Between a zoom lens and its camera, a tube has to hold one more lens and let the 105 g camera be turned and focused once, then locked. Heights start at the zoom's top face, which has an M32 x 0.75 internal thread, 7 mm deep, and passes a 22 mm beam. The added lens is 25 mm across and 7.8 thick; its flatter face, of 156 mm radius, looks at the camera and focuses 70.4 mm above its crown. The sensor's nominal height is 73.5 mm. The camera stands on a round neck of 27 mm diameter, whose lower end is at 20 mm and which must slide 2 mm each way. The camera's underside is at 56 mm. Stray light would spoil the pictures. We build 60 a year.

Focus sets the lens's place. Its crown belongs at 73.5 - 70.4 = 3.1 mm, and the face curves back 0.4 mm at the edge of a 22 mm bore, so that edge lies at 2.7. The lens goes in from below, through the thread, into a seat of 25.2 mm, and is glued.

Thread and lens seat are turned in one chucking, so the lens is centred on the zoom. The thread is 4.5 mm long and ends in a relief groove, which lets the 38 mm shoulder seat squarely; 2.7 mm of wall remain there.

Above, a bore of 27.1 mm takes the neck. Its floor at 18 mm and the rim at 49 leave room for the full slide both ways. Three M3 thumb screws at 38 mm hold the neck, and a fourth screw at 26 mm locks it, in a wall of 4 mm. The tube is 6061, anodised black against stray light.

The model, in build123d:

```python
"""Adapter tube."""

import math
from collections import namedtuple
from build123d import *

BREAK = 0.5  # lead-ins and broken edges
LENS_D = 25
LENS_SEAT = LENS_D + 0.2
Doublet = namedtuple("Doublet", "d thick upper lower")  # with the radii of its outer faces; the flatter one is toward the focus
FRONT_LENS = Doublet(LENS_D, 7.8, 38.5, 156)
BACK_FOCUS = 70.4
TUBE_LENS = FRONT_LENS._replace(upper=FRONT_LENS.lower, lower=FRONT_LENS.upper)
AXIS_X, AXIS_Y = -38, 45  # the optical axis
ZOOM_D = 38
ZOOM_BORE = 22
ZOOM_ZS = (345, 355, 432, 452)
ADAPTER_THREAD = 32
ADAPTER_D = 35
ADAPTER_STEP = 467
ADAPTER_TOP = 501
ADAPTER_NOSE, RELIEF, RELIEF_W = 6, 1.4, 1.5  # the threads end in a relief groove
NECK_D, NECK_Z, THUMB_Z, THUMB_L, THUMB_ANGLES = 27, 472, 490, 12, (19, 139, 259)
NECK_ROOM = 2  # the coupler slides so far each way, and is locked where the image stays sharp through the zoom's range
LOCK_Z, LOCK_L = 478, 8
C_SENSOR = 17.526
CAMERA_Z = 508
GEAR_Z = 357
ON = (Align.CENTER, Align.CENTER, Align.MIN)


def polar(radius, angle, centre=(0, 0)):
    return centre[0] + radius * math.cos(math.radians(angle)), centre[1] + radius * math.sin(math.radians(angle))


def facing(point, z, x=None):
    return Plane(origin=point, z_dir=z, x_dir=x).location


def sag(radius, d):
    return radius - math.sqrt(radius**2 - d**2 / 4)


OPTIC = Pos(AXIS_X, AXIS_Y, 0)
ADAPTER, NECK, GEAR = (OPTIC * Pos(0, 0, z) for z in (ZOOM_ZS[3], NECK_Z, GEAR_Z))
TUBE_LENS_Z = round(CAMERA_Z + C_SENSOR - BACK_FOCUS - sag(TUBE_LENS.upper, ZOOM_BORE), 1)  # its seat in the adapter
THUMBS = [OPTIC * facing((*polar(NECK_D / 2 + THUMB_L, a), THUMB_Z), (*polar(1, a), 0)) for a in THUMB_ANGLES]
LOCK = OPTIC * facing((*polar(NECK_D / 2 + LOCK_L, THUMB_ANGLES[2]), LOCK_Z), (*polar(1, THUMB_ANGLES[2]), 0))


def rod(d, z0, z1, mode=Mode.ADD):
    with Locations((0, 0, min(z0, z1))):
        Cylinder(d / 2, abs(z1 - z0), align=ON, mode=mode)


def bore(d, z0, z1):
    rod(d, z0, z1, Mode.SUBTRACT)


def turned(*outline):
    """The half section of a turned piece, through points (diameter, z)."""
    with BuildSketch(Plane.XZ) as section:
        Polygon(*[(d / 2, z) for d, z in outline], align=None)
    return section.sketch


lens, step, socket, top = (z - ZOOM_ZS[3] for z in (TUBE_LENS_Z, ADAPTER_STEP, NECK_Z - NECK_ROOM, ADAPTER_TOP))
with BuildPart() as tube:
    revolve(turned((ZOOM_BORE, lens), (LENS_SEAT, lens), (LENS_SEAT, BREAK - ADAPTER_NOSE), (LENS_SEAT + 2 * BREAK, -ADAPTER_NOSE), (ADAPTER_THREAD - 2 * BREAK, -ADAPTER_NOSE), (ADAPTER_THREAD, BREAK - ADAPTER_NOSE),
                   (ADAPTER_THREAD, -RELIEF_W), (ADAPTER_THREAD - RELIEF, -RELIEF_W), (ADAPTER_THREAD - RELIEF, 0),
                   (ZOOM_D, 0), (ZOOM_D, step - 1), (ZOOM_D - 2, step), (ADAPTER_D, step), (ADAPTER_D, top - BREAK), (ADAPTER_D - 2 * BREAK, top),
                   (NECK_D + 0.1 + 2 * BREAK, top), (NECK_D + 0.1, top - BREAK), (NECK_D + 0.1, socket), (ZOOM_BORE, socket)))
    with Locations(*[ADAPTER.inverse() * seat for seat in THUMBS]):
        bore(3, -THUMB_L - 1, 0)
    with Locations(ADAPTER.inverse() * LOCK):
        bore(3, -LOCK_L - 1, 0)

result = tube.part
```
